A robot's knee must stop when straight, and this part on the front of the shank does it; it also carries the knee's latch arm. From the knee axis (forward, up), the shank block's front face is at 20 mm, runs from −40 to 8 mm in height, and has M4 threads at heights 4 and −24. The shank tube comes out of the block's flat underside 8.9 mm behind that face. The thigh's front face is also at 20 mm and starts at height 13; it should meet a 3 mm rubber pad, 22 mm wide and 11 mm high. The latch arm swings beside this part on a 6 mm shoulder screw at (26, −12), and a 3 mm pin at (26.8, −2) limits it. The knee sees 6 N m either way: 325 N on the pad, or 230 N upward at the latch pivot. Two a year, for indoor use.

Two forces shape this block: the thigh pushes its top forward, and the latch pulls it upward. It is milled from aluminium, 22 mm wide and 12 mm thick, with a 3 mm recess at the top for the pad.

The upper screw sits close under the pad. Rocking about the block's foot puts at most 325 × 58.5 / 44 = 430 N on it, well within an M4 screw. At that screw's hole the bending stress is about 11 MPa.

The latch's 230 N would load both screws sideways. A lip 3 mm thick therefore hooks 6 mm under the shank block and takes that pull directly.

The latch's 6 mm bore runs through the full 22 mm width, in the middle of the thickness, so the shoulder screw is held over a long length. The limiting pin is pressed into its own reamed hole. The top corners are chamfered by 4 mm.

The part in OpenSCAD (millimetres):

```openscad
// Knee stop. The origin lies on the knee axis; forward is -y, and up is +z.

$fn = 96;
eps = 0.01;

PIN_PRESS = 0.02;
LEAD_IN = 0.4;
CLEAR_M4 = 4.5;
PIVOT_D = 6;
SMALL_DOWEL = 3;
SMALL_DOWEL_SEAT = SMALL_DOWEL - PIN_PRESS;
STOP_ARM = 10;
STOP_HOLE = 4.6;
KNEE_R = 20;
FORK_ROOF = 13;
SHANK_FOOT = -40;
STOP_W = 22;
STOP_T = 12;
STOP_TOP = 24;
STOP_SCREW_Z = [4, -24];
STOP_CHAMFER = 4;
PAD_T = 3;
STOP_LIP = [6, 3];  // hooks under the shank block, and takes the latch's pull off the screws
LATCH_PIVOT = [-26, -12];
STOP_OFFSET = (STOP_HOLE - SMALL_DOWEL) / 2;

module block(x, y, z) {
    translate([x[0], y[0], z[0]])
        cube([x[1] - x[0], y[1] - y[0], z[1] - z[0]]);
}

function across(width) = [-width / 2, width / 2];

// A reamed or bored hole across the full width, with a lead-in at both ends.
module seat(spot, d) {
    translate([0, spot[0], spot[1]])
        rotate([0, 90, 0]) {
            cylinder(d = d, h = STOP_W + 2 * eps, center = true);
            for (end = [0, 1])
                mirror([0, 0, end])
                    translate([0, 0, STOP_W / 2 - LEAD_IN - 0.1])
                        cylinder(r1 = d / 2 - 0.1, r2 = d / 2 + LEAD_IN + eps, h = LEAD_IN + 0.1 + eps);
        }
}

module plate() {
    foot = SHANK_FOOT - STOP_LIP[1];
    translate([0, -KNEE_R, 0])
        rotate([90, 0, 0])
            linear_extrude(STOP_T)
                polygon([
                    [-STOP_W / 2, foot],
                    [STOP_W / 2, foot],
                    [STOP_W / 2, STOP_TOP - STOP_CHAMFER],
                    [STOP_W / 2 - STOP_CHAMFER, STOP_TOP],
                    [-STOP_W / 2 + STOP_CHAMFER, STOP_TOP],
                    [-STOP_W / 2, STOP_TOP - STOP_CHAMFER]
                ]);
}

module stop() {
    difference() {
        union() {
            plate();
            block(across(STOP_W), [-KNEE_R - STOP_T, STOP_LIP[0] - KNEE_R], [SHANK_FOOT - STOP_LIP[1], SHANK_FOOT]);
        }
        block(across(STOP_W + 2 * eps), [-KNEE_R - PAD_T, -KNEE_R + eps], [FORK_ROOF - 1, STOP_TOP + eps]);
        for (z = STOP_SCREW_Z)
            translate([0, -KNEE_R + eps, z])
                rotate([90, 0, 0])
                    cylinder(d = CLEAR_M4, h = STOP_T + 2 * eps);
        seat(LATCH_PIVOT, PIVOT_D);
        seat(LATCH_PIVOT + [-STOP_OFFSET, STOP_ARM], SMALL_DOWEL_SEAT);
    }
}

stop();
```
